- Closes the rear of a freezer's shell, 711 x 1,575 mm outside. It goes on after the shell is painted and the liner is in.
- Datum, mm: x from the centre plane to the hinge side, z up from the shell's underside.
- Shell flanges have 4.3 holes at x ±344.5, z 67.5 to 1,507.5 in steps of 360, and at x 0 and ±240, z 13 and 1,562.
- Access sleeve at (-200, 1402): body 30.4, root radius 0.9, flange 42. Relief port at (-50, 1402): body 30.4, flange 42.
- Electrical box: M4 screws at x 21 and 289, z 1,313 and 1,513; earth point at (225, 1413).
- M8 wall ties at (±285, 1558) resist a 200 N push at the top.
- Foam is then injected with the cabinet on its face, through a 12 mm nozzle at (-150, 787.5). Air collects in the corners.
- 3,000 a year.

By the time this panel goes on, the shell is painted and its inside is out of reach. Spot welds and nuts are ruled out, so sixteen 4 mm blind rivets hold it.

It is a flat sheet of 0.91 mm DC01 steel, laser-cut and powder-coated. The foam bonds to it and stiffens it, so it needs no folds. At 705 x 1,569 mm it stays 3 mm inside the shell's outline all round.

The access sleeve gets a 32.2 mm hole: 30.4 plus twice the 0.9 mm radius under its flange, which could not seat in a tighter one. The relief port needs only 30.8 mm.

Four 3 mm vents at x ±315, 87.5 mm from the shell's ends, let the air out of the corners.

The pour hole is 13 mm. The powder narrows it by some 0.15 mm, so a 12 mm hole, like the nozzle, would end at 11.85 mm and keep the nozzle out.

The box's screws go into M4 rivet nuts in 6.2 mm holes. The wall ties' M8 nuts also grip the shell's flange behind, so the thin sheet doesn't take the pull alone.

The earth point is an M4 x 12 weld stud, a separate part that the program below leaves out. Powder would insulate the panel there, so the stud is welded to the outer face at (225, 1413) before coating, with its thread and collar masked.

CAD program (OpenSCAD, mm):

```openscad
// Back panel. Origin at the centre of its inner face: x away from the hinge side, y up the cabinet, z to the rear.

$fn = 96;

T = 0.91;
POUR_D = 13;  // lets the 12 nozzle in, with room for the powder
// blind rivets 4 and rivet nuts M4 and M8, with room for the powder
RIVET_HOLE = 4.3;
NUT_HOLE = 6.2;
M8_NUT_HOLE = 11.2;
W = 711;
BOTTOM = 63;
TOP = 1638;
MID = (BOTTOM + TOP) / 2;
FLANGE = 22;
PORT_Z = 1465;
ACCESS_X = -200;
RELIEF_X = -50;
PORT_D = 30.4;
PORT_ROOT = 0.9;
BOX_W = 250;
BOX_X = 155;
BOX_Z = 1476;
EAR = 18;

function spots(xs, zs) = [for (x = xs, z = zs) [x, z]];
function both(size) = [-size, size];

// Places are [x, z] in the product: x toward the hinge side, z from the floor, which is 63 below the shell's underside
CABINET_POUR = [-150, MID];
FOAM_VENTS = spots(both(315), [MID - 700, MID + 700]);
ACCESS = [ACCESS_X, PORT_Z];
RELIEF = [RELIEF_X, PORT_Z];
FLANGE_X = W / 2 - FLANGE / 2;
SIDE_RIVETS = spots(both(FLANGE_X), [for (k = [-2:2]) MID + 360 * k]);
TRAY_RIVETS = spots([-240, 0, 240], [BOTTOM + 13, TOP - 13]);
BOX_SCREWS = [for (x = both(BOX_W / 2 + EAR / 2), y = both(100)) [BOX_X + x, BOX_Z + y]];
WALL_TIES = spots(both(285), [TOP - 17]);  // M8, where the installer ties the cabinet to the wall against tipping
// The earth stud, M4 x 12, is welded to the outer face at [BOX_X + 70, BOX_Z] before coating, its thread and collar masked

// Holes at places of the product, in the panel seen from the rear
module pierce(places, d) {
    for (p = places)
        translate([-p[0], p[1] - MID])
            circle(d = d);
}

module back_panel() {
    linear_extrude(T)
        difference() {
            square([W - 6, TOP - BOTTOM - 6], center = true);
            pierce(concat(SIDE_RIVETS, TRAY_RIVETS), RIVET_HOLE);
            pierce(BOX_SCREWS, NUT_HOLE);
            pierce(WALL_TIES, M8_NUT_HOLE);
            pierce([CABINET_POUR], POUR_D);
            pierce(FOAM_VENTS, 3);
            pierce([ACCESS], PORT_D + 2 * PORT_ROOT);  // clears the round under the sleeve's flange
            pierce([RELIEF], PORT_D + 0.4);
        }
}

back_panel();
```
